Operators change spray tips in the field with gloves on. This cap holds one tip to its elbow on a spraying drone, and sets the direction of its fan.

- Datum: the elbow's end face. The elbow is a 16 mm spigot with two opposite lugs, 3.6 mm across, 5 mm above that face and 21 mm over their tips. The underside of its side branch is 12.5 mm above the face, and the cap must turn beneath it.
- Below the face come a rubber seal, 15 x 9 x 3 mm, to be squeezed by about 15 %, and a standard tip: flange 15 x 2 mm, shank 12 mm with two flats 8 mm apart.
- When the cap is shut, the flats must face along the line through the lugs.
- On and off by hand, in less than a quarter turn; vibration mustn't open it.
- 4 bar at most, 71 N on the cap.
- Chemicals, sun, grit. Yearly need: 3,200.

The cap slides on the lugs again and again, so I mould it in acetal, which is slippery and springy and takes up little water. It must be a UV-stabilised grade, for plain acetal chalks and cracks in the sun.

A bayonet is quicker than a thread and always stops at the same angle, which the fan needs. The lugs enter through two grooves, and the cap turns 60°. Each lug runs in a window through the wall, formed by a slide. The window's roof is a ramp that draws the cap up, then a 0.2 mm hump, then the seat. The squeezed seal keeps the lugs behind the humps. The seat is close, because the fan turns with the cap: the window's end stands 0.04 mm from the corner of the seated lug, and the hump begins right beside the lug, which holds the cap to about 1°. With the window's end 0.4 mm and the hump 1.5 mm farther from the lug, the shut cap could stand anywhere from 3° past its true angle to 12° short of it.

The tip's flange rests 4.55 mm below the elbow's face. With 2 mm of flange, that leaves 2.55 mm for the 3 mm seal, a squeeze of 15 %. The floor below is 2.5 mm thick, and its opening, 12.3 x 8.3 mm, grips the tip's flats.

The body is 23 mm across, with two wings to 33 mm for a gloved hand. The bore has 0.2 mm of play for grit.

The model, in CadQuery:

```python
"""Nozzle cap. A bayonet cap; its origin is the middle of the elbow's end. The seal's spring keeps the lugs behind the humps."""

import math
import cadquery as cq

DRAFT = 1
NOZZLE_D, NOZZLE_ENGAGE, LUG_D, LUG_R, LUG_Z, BAYONET_TURN, BAYONET_PLAY, BAYONET_HUMP, BAYONET_LEAD = 16, 10.5, 3.6, 10.5, 5, 60, 0.2, 0.2, 0.6
NOZZLE_CAP_D = 23
NOZZLE_WING = 33
TIP_D = 12
TIP_FLANGE_T = 2
TIP_SEAL_T = 2.55
TIP_FLATS = 8


def cored(d, floor, mouth):
    """A moulded hole that has the diameter d at its floor, and widens toward its mouth."""
    wider = abs(mouth - floor) * math.tan(math.radians(0.6 * DRAFT))
    return (
        cq.Workplane("XZ")
        .polyline([(0, floor), (d / 2, floor), (d / 2 + wider, mouth), (0, mouth)])
        .close()
        .revolve(360, (0, 0), (0, 1))
    )


TIP_SEAT = -TIP_SEAL_T - TIP_FLANGE_T


def bayonet_window(reach):
    """The window in which one lug turns; it lies along +x. Its roof is a ramp from the lug's way in to a hump before its seat."""
    r, seat = LUG_D / 2 + BAYONET_PLAY, -LUG_R * math.sin(math.radians(BAYONET_TURN / 2))
    end = seat - r + 0.4  # 0.04 from the corner of the seated lug: end and hump hold the cap to about 1 degree; the tip can turn 2 more either way in its opening
    low, roof = LUG_Z - r - BAYONET_HUMP, LUG_Z + LUG_D / 2
    section = [(end, low), (r - seat, low), (r - seat, roof + BAYONET_LEAD), (2.6, roof + BAYONET_LEAD), (-2.3, roof - BAYONET_HUMP),
               (-3, roof - BAYONET_HUMP), (-3.8, roof), (end, roof)]
    return cq.Workplane("YZ").polyline(section).close().extrude(reach)


def nozzle_cap_room():
    depth = NOZZLE_ENGAGE - LUG_Z
    wider = depth * math.tan(math.radians(DRAFT))
    way_in = (
        cq.Workplane("XY", origin=(0, 0, NOZZLE_ENGAGE))
        .transformed(rotate=(0, 0, BAYONET_TURN / 2))
        .rect(2 * (LUG_R + BAYONET_PLAY + wider), LUG_D + 2 * (BAYONET_PLAY + wider))  # the lugs' way in
        .extrude(-depth, taper=DRAFT)
    )
    return cored(NOZZLE_D + BAYONET_PLAY, TIP_SEAT, NOZZLE_ENGAGE).union(way_in)


high = NOZZLE_ENGAGE - TIP_SEAT + 2.5
cap = (
    cq.Workplane("XY", origin=(0, 0, NOZZLE_ENGAGE))
    .circle(NOZZLE_CAP_D / 2)
    .extrude(-high, taper=2 * DRAFT)
    .faces("<Z")
    .edges()
    .chamfer(2.5)
)
wing = (
    cq.Workplane("XY", origin=(0, 0, NOZZLE_ENGAGE))
    .transformed(rotate=(0, 0, BAYONET_TURN / 2))
    .placeSketch(cq.Sketch().rect(NOZZLE_WING, LUG_D + 2).vertices().fillet(2))
    .extrude(-NOZZLE_ENGAGE, taper=DRAFT)
)
cap = cap.union(wing).cut(nozzle_cap_room())

window = bayonet_window(NOZZLE_WING)
cap = cap.cut(window).cut(window.rotate((0, 0, 0), (0, 0, 1), 180))

tip_opening = (
    cq.Sketch()
    .circle(TIP_D / 2 + 0.15)
    .rect(TIP_FLATS + 0.3, NOZZLE_D, angle=-BAYONET_TURN / 2, mode="i")
)
cap = cap.cut(cq.Workplane("XY").placeSketch(tip_opening).extrude(-high))

result = cap
```
